- Carries the solid tyre of a guided vehicle's drive wheel and comes off with it when the tyre is worn.
- Datum: wheel axis and tyre's middle plane, with the motor on the minus side.
- Wheel hub: a ground pilot of 179.98 mm from -20 to +3 mm. Its end face at -20 has eight M6 threads on a 168 mm circle.
- Beyond the pilot, a gear of 179.6 mm diameter turns with the hub up to +28.5 mm.
- A fixed flange of 150 mm diameter stands from -27 to -21 mm. The rim must come off past it, toward the motor.
- Finished tyre: 220 mm across, 70 mm wide, moulded onto this piece.
- Loads: 9,810 N on the tyre, 2,940 N sideways at the floor, 224 Nm of torque.
- Damp concrete floors. 600 a year.

The rim is a short tube with one inward web, so it is turned from S355 tube. Its wall is 5 mm, from a 180 mm bore to 190 mm outside, which leaves 15 mm for the tyre.

The bore is held to JS6 on the hub's pilot and carries the wheel's weight directly. The screws then clamp against torque and the side load. They pass through a 5 mm web that rests on the hub's end face at -20 mm. The web stops at a 151 mm bore, 0.5 mm clear of the fixed flange all round, so rim and tyre draw off toward the motor.

Two grooves, 6 mm wide and 1 mm deep, key the tyre against sideways loads. They start at -16 and +17 mm, clear of the web and of the pilot's end at +3 mm, where the wall bends most. Paint covers only the faces that touch neither the tyre nor the hub. On the web's outer face a spot of 11 mm across is masked at each screw hole: under a head paint would creep, and such short screws would lose their clamp. The bore stays bare from -20 mm right to its end at +35 mm, as all of it slides over the pilot with only 0.02 mm to spare on the diameter; a film of grease keeps the damp off it.

The model, in build123d:

```python
"""Rim."""

from math import cos, hypot, radians, sin
from build123d import *

def polar(radius, angle, centre=(0, 0)):
    return (centre[0] + radius * cos(radians(angle)), centre[1] + radius * sin(radians(angle)))


def bolt_circle(diameter, count, start=0, centre=(0, 0)):
    return [polar(diameter / 2, start + k * 360 / count, centre) for k in range(count)]


CLEARANCE = {3: 3.4, 4: 4.5, 5: 5.5, 6: 6.6, 8: 9, 10: 11}  # ISO 273
LEAD = 0.5
WHEEL_R, TREAD_HALF = 110, 35
RIM_R = 95
RIM_BORE_R = 90
RIM_WEB_Z = (-25, -20)
RIM_WEB_R = 75.5
RIM_SCREWS = bolt_circle(168, 8)
BOND_GROOVE, BOND_GROOVE_Z = (188, 6), (-16, 17)  # they key the tread to the rim, away from its web and the hub's edge: diameter, width; where each begins
RIM_PROFILE = [(RIM_BORE_R, -TREAD_HALF, LEAD), (RIM_R, -TREAD_HALF), (RIM_R, TREAD_HALF), (RIM_BORE_R, TREAD_HALF, LEAD),
               (RIM_BORE_R, RIM_WEB_Z[1]), (RIM_WEB_R, RIM_WEB_Z[1]), (RIM_WEB_R, RIM_WEB_Z[0], LEAD), (RIM_BORE_R, RIM_WEB_Z[0])]
DOWN = (Align.CENTER, Align.CENTER, Align.MAX)


def below(points, z):
    """Places on a face that looks along -z."""
    return [Location((x, y, z), (180, 0, 0)) for x, y in points]


def corners(profile):
    """A profile with its chamfers cut."""
    points = []
    for before, (r, z, *size), after in zip(profile[-1:] + profile, profile, profile[1:] + profile[:1]):
        if not size:
            points.append((r, z))
            continue
        for other in (before, after):
            share = size[0] / hypot(other[0] - r, other[1] - z)
            points.append((r + (other[0] - r) * share, z + (other[1] - z) * share))
    return points


def section(profile):
    with BuildSketch(Plane.XZ) as half:
        with BuildLine():
            Polyline(corners(profile), close=True)
        make_face()
    return half.sketch


def band(inside, outside, start, width):
    return section([(inside / 2, start), (outside / 2, start), (outside / 2, start + width), (inside / 2, start + width)])


def groove(size, mouth):
    """A ring groove, open toward the diameter of its mouth."""
    diameter, start, width = size
    revolve(band(diameter, mouth, start, width), Axis.Z, mode=Mode.SUBTRACT)


def holes(places, diameter, depth):
    with Locations(*places):
        Cylinder(diameter / 2, depth, align=DOWN, mode=Mode.SUBTRACT)


with BuildPart() as rim:
    revolve(section(RIM_PROFILE), Axis.Z)
    for z in BOND_GROOVE_Z:
        groove((BOND_GROOVE[0], z, BOND_GROOVE[1]), 2 * WHEEL_R)
    holes(below(RIM_SCREWS, RIM_WEB_Z[0]), CLEARANCE[6], RIM_WEB_Z[1] - RIM_WEB_Z[0])

result = rim.part
```
